Two interchangeable uprights carry the portal of a small motion stage, one at each end. Measure from the middle of the post's foot.

- Floor plate: M5 screws come up 13 mm in front of and behind the middle.
- Portal: a plate 260 high and 8 thick lies against the front, 22 mm from the middle. Its M4 screws are at heights 29, 134 and 248.
- The left post carries a NEMA 17 motor on its outer face, axis 171.5 high above the middle: 42.3 square, 22 mm pilot, four M3 threads on a 31 mm square.
- The motor's 8 mm ball screw points inward. Its nut, with a 31 x 20 flange, must stay on it, and the unit goes in from behind.
- If the stage hits its stop, the screw pushes with 400 N mm x 2π / 5 mm = 500 N.
- Behind: M3 standoffs for a circuit board, 22 mm from the middle, at heights 112 and 216.
- On top: an M3 cable saddle, 14 mm behind the middle.
- 600 pieces a year.

I mill the post from 6061, 44 x 260 x 12 mm, and anodise it. The width covers the 42.3 mm motor. All edge threads lie in the middle of the thickness and the motor seat goes right through, so the same piece fits left and right.

The nut's flange can't pass the 22.2 mm pilot hole. A 10 mm slot therefore runs from that hole to the rear edge: the 8 mm screw enters sideways, then the motor slides into its pilot. The front edge stays whole beside the hole, 10.9 mm wide.

In a stall, 500 N acts 22 mm behind the portal, which makes 11 N m. If only a 42 mm height carried it, the stress would be 11,000 / (42 x 12² / 6) = 11 MPa. The threads need the thickness more: 12 mm leaves 3.5 mm of metal on each side of an M5 hole in the foot.

The part in CadQuery (millimetres):

```python
"""Post. Y points up and +x to the rear; the middle of the foot is at (0, 16, 0), so heights here are 16 more than in the brief."""

import cadquery as cq


def row(count, pitch, middle=0):
    return [middle + (k - (count - 1) / 2) * pitch for k in range(count)]


CLEAR = {3: 3.4, 4: 4.5, 5: 5.5}
FOOT_H = 10
BASE_T = 6
FLOOR = FOOT_H + BASE_T
RAIL_PITCH = 25
LIFT_RAIL_Z = 225
MOTOR_W = 42.3
PILOT = 22
SCREW_D = 8
PORTAL_TOP, PORTAL_SCREWS = 276, (45, 150, 264)
POST_W, POST_T = 44, 12
POST_FEET = row(2, 26)
CROSS_Z = LIFT_RAIL_Z - 1.5 * RAIL_PITCH
BOARD_Z = 180
BOARD_HOLES = row(2, 104, BOARD_Z)
SADDLE_X = 14

post = cq.Workplane("XY", origin=(0, FLOOR, 0)).box(
    POST_W, PORTAL_TOP - FLOOR, POST_T, centered=(True, False, True)
)

# NEMA 17 seat, with a slot toward +x through which the screw goes in
seat = cq.Workplane("XY", origin=(0, CROSS_Z, 0))
post = (
    post.cut(seat.circle((PILOT + 0.2) / 2).extrude(POST_T / 2, both=True))
    .cut(seat.rarray(31, 31, 2, 2).circle(CLEAR[3] / 2).extrude(POST_T / 2, both=True))
    .cut(seat.box(MOTOR_W, SCREW_D + 2, POST_T, centered=(False, True, True)))
)

# Screw holes in the foot
post = post.cut(
    cq.Workplane("XZ", origin=(0, FLOOR, 0))
    .pushPoints([(x, 0) for x in POST_FEET])
    .circle(5 / 2)
    .extrude(-15)
)

# Screw holes for the portal
post = post.cut(
    cq.Workplane("YZ", origin=(-POST_W / 2, 0, 0))
    .pushPoints([(z, 0) for z in PORTAL_SCREWS])
    .circle(4 / 2)
    .extrude(12)
)

# Screw holes for the board
post = post.cut(
    cq.Workplane("YZ", origin=(POST_W / 2, 0, 0))
    .pushPoints([(z, 0) for z in BOARD_HOLES])
    .circle(3 / 2)
    .extrude(-9)
)

# Cable tie mount on the top end
post = post.cut(
    cq.Workplane("XZ", origin=(SADDLE_X, PORTAL_TOP, 0)).circle(3 / 2).extrude(8)
)

result = post
```
